At the tail of a small quadcopter a 2.6 g video antenna has to point aft and 43 degrees up, and survive crashes by giving way. Its stem is 3.5 mm across and should emerge 11 mm aft of the two rear standoffs and 19.1 mm above the frame's lower plate. The stem reaches 17 mm in from there, and its 1.3 mm coax runs on forward and ends in a plug 3.4 mm wide and 2.5 mm high, which has to pass through the holder first. The standoffs are hexagons 4 mm across flats, 22 mm tall and 14.2 mm apart between axes, flats facing each other, and are free to be fitted after this part. A hard landing loads the antenna with about 1.7 N, some 13 mm beyond the point where it emerges, the workshop can't print flexible material, and 400 are needed a year.

Giving way calls for an elastomer, and without flexible printing it is injection moulded in TPU.

Two closed hexagonal collars, 6.4 mm high, push over the standoffs. Their bores are 3.7 mm across flats, so they stretch by 8 percent and grip without screws, and the flats stop them turning. The walls are about 1.25 mm. Only this grip holds the height.

A bridge and a low rib join the collars to a socket of 7.2 by 6.2 mm, set at 43 degrees. Its bore is 3.2 mm for the 3.5 mm stem and about 11 mm long, enough to resist the 1.7 N × 13 mm = 22 N mm of a landing. It runs right through for the stem and the coax, and stretches over the plug. A 1.6 mm notch opens the top of the mouth.

The mould parts at the collars' flat underside and along the socket's middle, and the collars have 1 degree of draft. The slanted bore needs a loose pin, laid in by hand, which is bearable at 400 a year.

CAD program (CadQuery, mm):

```python
"""Antenna holder.

x points aft and z up. The part's origin lies midway between the standoffs' axes, on the collars' underside, 11.6 mm above the lower plate.
REAR_POST, BRIDGE_FROM, BRIDGE_TO, RIB_FROM and MOUTH_X count from the quadcopter's middle,
COLLAR_Z and MOUTH_Z from the ground, 4.3 mm below the lower plate's top.
"""

import math
import cadquery as cq

DRAFT = 1
REAR_POST = (29.2, 7.1)
POST_AF = 4
COLLAR_AF, COLLAR_Z, COLLAR_H = 6.2, 15.9, 6.4
COLLAR_GRIP, LEAD_IN = 0.3, 0.3  # the closed collars stretch over the standoffs
BRIDGE_FROM, BRIDGE_TO = 31.4, 33.4
RIB_FROM, RIB_H = 29.2, 4  # carries the bridge over the stem
ANTENNA_ANGLE, MOUTH_X, MOUTH_Z = 43, 40.2, 23.4
SOCKET_W, SOCKET_H, SOCKET_L, SOCKET_R = 7.2, 6.2, 14, 2
NOTCH_W, NOTCH_L = 1.6, 3.5  # in the top of its mouth
SOCKET_BORE = 3.2  # stretches over the coax's plug, and then over the stem
HOLDER_MOUTH = cq.Plane(
    origin=(MOUTH_X - REAR_POST[0], 0, MOUTH_Z - COLLAR_Z),
    xDir=(0, 1, 0),
    normal=(math.cos(math.radians(ANTENNA_ANGLE)), 0, math.sin(math.radians(ANTENNA_ANGLE))),
)
COLLARS = [(0, side * REAR_POST[1]) for side in (-1, 1)]

rib, front, back = (x - REAR_POST[0] for x in (RIB_FROM, BRIDGE_FROM, BRIDGE_TO))
middle, corner = (front + back) / 2, COLLAR_AF / math.sqrt(3)
post_y, grip_af = REAR_POST[1], POST_AF - COLLAR_GRIP

socket = (
    cq.Workplane(HOLDER_MOUTH)
    .placeSketch(cq.Sketch().rect(SOCKET_W, SOCKET_H).vertices().fillet(SOCKET_R))
    .extrude(-SOCKET_L)
    .intersect(
        cq.Workplane("XY")
        .box(2 * SOCKET_L, 2 * SOCKET_L, 2 * SOCKET_L, centered=(False, True, False))
        .translate((middle, 0, 0))
    )
)

# one collar and half the bridge, from the bridge's back round to its front
half = [
    (back, SOCKET_W / 2),
    (corner, post_y),
    (corner / 2, post_y + COLLAR_AF / 2),
    (-corner / 2, post_y + COLLAR_AF / 2),
    (-corner, post_y),
    (-corner / 2, post_y - COLLAR_AF / 2),
    (corner / 2, post_y - COLLAR_AF / 2),
    (front, post_y - (corner - front) * math.sqrt(3)),
]
collars = (
    cq.Workplane("XY")
    .polyline(half + [(x, -y) for x, y in reversed(half)])
    .close()
    .extrude(COLLAR_H, taper=DRAFT)
)
bridge_rib = (
    cq.Workplane("XY")
    .center((rib + middle) / 2, 0)
    .rect(middle - rib, 2 * post_y)
    .extrude(RIB_H, taper=DRAFT)
)
posts = (
    cq.Workplane("XY")
    .pushPoints(COLLARS)
    .polygon(6, 2 * grip_af / math.sqrt(3))
    .extrude(COLLAR_H)
)


def on_collar_hole(edge):
    """Whether the edge is a side of a collar's hexagonal hole, at either end."""
    c = edge.Center()
    return abs(math.hypot(c.x, abs(c.y) - post_y) - grip_af / 2) < 1e-3


holder = (
    socket.union(collars)
    .union(bridge_rib)
    .cut(posts)
    .edges()
    .filter(on_collar_hole)
    .chamfer(LEAD_IN)
)
holder = holder.copyWorkplane(cq.Workplane(HOLDER_MOUTH)).cskHole(
    SOCKET_BORE, SOCKET_BORE + 2 * LEAD_IN, 60, depth=SOCKET_L
)
notch = (
    cq.Workplane(HOLDER_MOUTH)
    .center(0, SOCKET_H / 2)
    .rect(NOTCH_W, SOCKET_H)
    .extrude(-NOTCH_L)
)

result = holder.cut(notch)
```
